This part shuts seven sockets, six live and the central one earth, into their plastic insert and passes the mating push, 40 N at most, to a wire ring behind it. Zero is the insert's rear face; heights go rearward.

The sockets' 3.2 mm collars end at zero. Their 2.5 mm tails go on through us, one central and six on an 8.4 circle, at 30, 90, 150 degrees and so on. All seven must find their holes in one push. The metal body's bore is 14.

The ring is of 0.8 mm wire with an inner diameter of 13.2, and its front side lies at 6.1 or just behind. An earth spring, 2.8 high, lies on our rear face. It runs outward from the centre tail at 0 degrees, then along the bore to 72 degrees, and must not wander round. 20,000 a year, 24 V.

The job splits into a plate for the sockets and a rim for the wire ring. Both come in one moulding of PA6-GF30 V0, which insulates and stays stiff under the 40 N.

The plate is 13.8 across and 3 mm thick. Its holes are 2.7, so tails pass and the 3.2 collars don't. Each hole has a 0.25 mm bevel at the front to lead its tail in, which matters with seven at once; the collars bear on the bevel's edge.

The rim stands 3 mm high, to 6.0, which leaves at least 0.1 mm before the ring. It is 0.9 mm thick and drafted by 0.6 degrees, and at its top the wire overlaps it by about 0.27 mm. Its inside, at 12 mm, clears the tails, which reach 10.9.

The rim covers only 282 degrees. The open part, from -2 to 76 degrees, takes the earth spring and keeps it at its angle.

CAD program (CadQuery, mm):

```python
"""Insert cap."""

import cadquery as cq
import math

MOULD_PLAY = 0.2
DRAFT = 0.6
BARREL_BORE = 14
CONTACT_CIRCLE, POLES = 8.4, 6  # EN 175201-804, six round the earth
SOCKET_D = 2.5
COLLAR_D = 3.2
INSERT_D = BARREL_BORE - MOULD_PLAY
CAP_T = 3
CAP_HOLE = SOCKET_D + MOULD_PLAY
RIM_H, RIM_T, RIM_FROM, RIM_ARC = 3, 0.9, 76, 282  # bears on the retaining ring; its gap locates the earth spring

cap = (
    cq.Workplane("XY")
    .circle(INSERT_D / 2)
    .circle(CAP_HOLE / 2)
    .polarArray(CONTACT_CIRCLE / 2, 180 / POLES, 360, POLES)
    .circle(CAP_HOLE / 2)
    .extrude(CAP_T)
    .faces("<Z")
    .edges(cq.selectors.RadiusNthSelector(0))
    .chamfer((COLLAR_D - CAP_HOLE) / 2)  # leads the tails in
)

inset = RIM_H * math.tan(math.radians(DRAFT))
rim = (
    cq.Workplane("XZ")
    .polyline([
        (INSERT_D / 2 - RIM_T, CAP_T),
        (INSERT_D / 2, CAP_T),
        (INSERT_D / 2 - inset, CAP_T + RIM_H),
        (INSERT_D / 2 - RIM_T + inset, CAP_T + RIM_H),
    ])
    .close()
    .revolve(RIM_ARC, (0, 0), (0, 1))
    .rotate((0, 0, 0), (0, 0, 1), RIM_FROM)
)

result = cap.union(rim)
```
